- Job: a track for the lower run of a cable chain, which rolls out and back beside a machine bed.
- Datum: the chain's fixed end; x runs the way the chain lies, on its centre line.
- Chain: 90 mm wide and 35 mm high. It lies flat as far as x = 1254 mm. Its end bracket has two M4 holes at x = 20 mm, 60 mm apart.
- Fourteen cables and hoses rise from below, centred at x = -85 mm, in a bundle about 62 mm wide and 20 mm deep. They then bend into the chain.
- Supports: three steel arms, each 40 mm wide, at x = 110, 570 and 1030 mm. They come from the bed and end 27 mm past the centre line. The tray is welded to them.
- The bed's face is 88 mm from the centre line.
- Load: chain and cables, roughly 2 kg per metre.
- Wood dust; 60 a year.

The chain needs a flat floor and something to keep it from wandering. A channel folded from 2 mm DC01 gives both, and its sides stiffen it between the arms. It is laser-cut and bent, with no tooling.

Outside it is 100 mm wide, which leaves 96 mm for the 90 mm chain, or 3 mm on each side. The sides are 30 mm high.

It runs from x = -180 to 1300 mm. That is 46 mm past the point where the chain last lies flat, and it overhangs the outer arms by 270 and 250 mm. With about 2 kg per metre that is nothing for a folded channel.

Two 4.5 mm holes at x = 20 mm take the end bracket's screws. Behind them is a slot, 122 mm long and 72 mm wide, for the rising bundle. It is much longer than the bundle is deep, because the cables bend towards the chain as they pass through.

The bundle has only about 5 mm to spare on each side of the slot, so a cable that shifts could chafe on a bare laser-cut edge. The edge is therefore deburred and lined all round with push-on edge trim for 2 mm sheet, about 330 mm of it. The trim goes on after the tray is welded and painted, and before the cables go in. It may stand up to 3 mm into the slot, which leaves 66 mm for the 62 mm bundle, and may reach up to 10 mm over the floor, which is flat that far on each side.

The model, in build123d:

```python
"""X chain tray. The chain's fixed end is at x = -150 here, so the brief's x is 150 more; z = 0 is the floor's underside."""

from build123d import *

X, Y, Z = Vector(1, 0, 0), Vector(0, 1, 0), Vector(0, 0, 1)
BOTH = (-1, 1)
CUT = Mode.SUBTRACT
CLEAR = {3: 3.4, 4: 4.5, 5: 5.5, 6: 6.6, 8: 9, 10: 11}
SHEET = 1.5  # only the default thickness of folded(); this tray is TRAY_T thick
DRILL_POINT = 0.3  # a 118 degree point is this many diameters long
TRAY_W = 100
TRAY_H = 30
TRAY_T = 2
X_TRAY = (-330, 1150)
X_CHAIN_FIXED = -150
CHAIN_LINK = 40
CHAIN_SCREWS = 60


def facing(at, way, x_dir=None):
    """A place whose z points along way."""
    way = Vector(way)
    return Location(Plane(origin=at, x_dir=x_dir or (Y if abs(way.X) > 0.9 else X - way * way.X), z_dir=way))


def on_z(z, spots):
    return [(x, y, z) for x, y in spots]


def across(axis, at):
    """The sketch plane across an axis, and the way that the axis points."""
    return {"x": (Plane.YZ.offset(at), X), "y": (Plane.XZ.offset(-at), Y), "z": (Plane.XY.offset(at), Z)}[axis]


def prism(outline, axis, reach, mode=Mode.ADD):
    """An outline across an axis, extruded over reach. A third number is that corner's radius."""
    plane, way = across(axis, min(reach))
    area = sum(a[0] * b[1] - b[0] * a[1] for a, b in zip(outline, outline[1:] + outline[:1]))
    with BuildSketch(plane, mode=Mode.PRIVATE) as sketch:
        Polygon(*[p[:2] for p in outline[:: 1 if area > 0 else -1]], align=None)
        for u, v, r in (p for p in outline if len(p) > 2 and p[2]):
            fillet(sketch.vertices().sort_by_distance((u, v, 0))[0], r)
    extrude(sketch.sketch, abs(reach[1] - reach[0]), dir=way, mode=mode)


def rounds(d, spots, way, length, mode=Mode.ADD):
    with Locations(*[facing(at, way) for at in spots]):
        Cylinder(d / 2, length, align=(Align.CENTER, Align.CENTER, Align.MIN), mode=mode)


def turned(profile, spots=((0, 0, 0),), way=Z, mode=Mode.ADD):
    """A profile of (diameter, z) revolved about way, at each spot."""
    with BuildPart(mode=Mode.PRIVATE) as body:
        with BuildSketch(Plane.XZ):
            Polygon(*[(d / 2, z) for d, z in profile], align=None)
        revolve(axis=Axis.Z)
    with Locations(*[facing(at, way) for at in spots]):
        add(body.part, mode=mode)


def drill(d, spots, way, depth, blind=False):
    if blind:
        turned([(0, 0), (d, 0), (d, depth), (0, depth + DRILL_POINT * d)], spots, way, CUT)
    else:
        rounds(d, spots, way, depth, CUT)


def slots(width, travel, spots, angle, axis, reach):
    plane, way = across(axis, min(reach))
    with BuildSketch(plane, mode=Mode.PRIVATE) as sketch:
        with Locations(*spots):
            SlotCenterToCenter(travel, width, rotation=angle)
    extrude(sketch.sketch, abs(reach[1] - reach[0]), dir=way, mode=CUT)


def offset_path(path, by):
    """The corners of a path moved to its left."""
    normals = [Vector(a[1] - b[1], b[0] - a[0]).normalized() for a, b in zip(path, path[1:])]
    shifts = [normals[0], *((m + n) / (1 + m.dot(n)) for m, n in zip(normals, normals[1:])), normals[-1]]
    return [(p[0] + by * s.X, p[1] + by * s.Y) for p, s in zip(path, shifts)]


def folded(path, axis, reach, t=SHEET):
    """Bent sheet, t thick to the left of path, with an inner radius of t. A third number is a larger radius of path at that corner."""
    turns = [(b[0] - a[0]) * (c[1] - b[1]) > (b[1] - a[1]) * (c[0] - b[0]) for a, b, c in zip(path, path[1:], path[2:])]
    radii = [(*p, 2 * t if left else t)[2] for p, left in zip(path[1:], turns)]
    right = [(*p[:2], r) for p, r in zip(path, [0, *radii, 0])]
    left = [(*p, r) for p, r in zip(offset_path(path, t), [0, *(r - t if left else r + t for r, left in zip(radii, turns)), 0])]
    prism(right + left[::-1], axis, reach)


def pair(pitch, at, upright=True):
    """Two screws about a middle, one above the other or side by side."""
    return [(at[0], at[1] + s * pitch / 2) if upright else (at[0] + s * pitch / 2, at[1]) for s in BOTH]


def tray(reach, fixed):
    """A channel along x for a cable chain, whose end is screwed down at fixed."""
    with BuildPart() as channel:
        folded([(-TRAY_W / 2, TRAY_H), (-TRAY_W / 2, 0), (TRAY_W / 2, 0), (TRAY_W / 2, TRAY_H)], "x", reach, TRAY_T)
        drill(CLEAR[4], on_z(TRAY_T, pair(CHAIN_SCREWS, (fixed, 0))), -Z, TRAY_T)
    return channel.part


with BuildPart() as channel:
    add(tray(X_TRAY, X_CHAIN_FIXED + CHAIN_LINK / 2))
    slots(72, 50, [(X_CHAIN_FIXED - 85, 0)], 0, "z", (0, TRAY_T))  # for the rising cables; deburred, and lined with edge trim that isn't drawn

result = channel.part
```
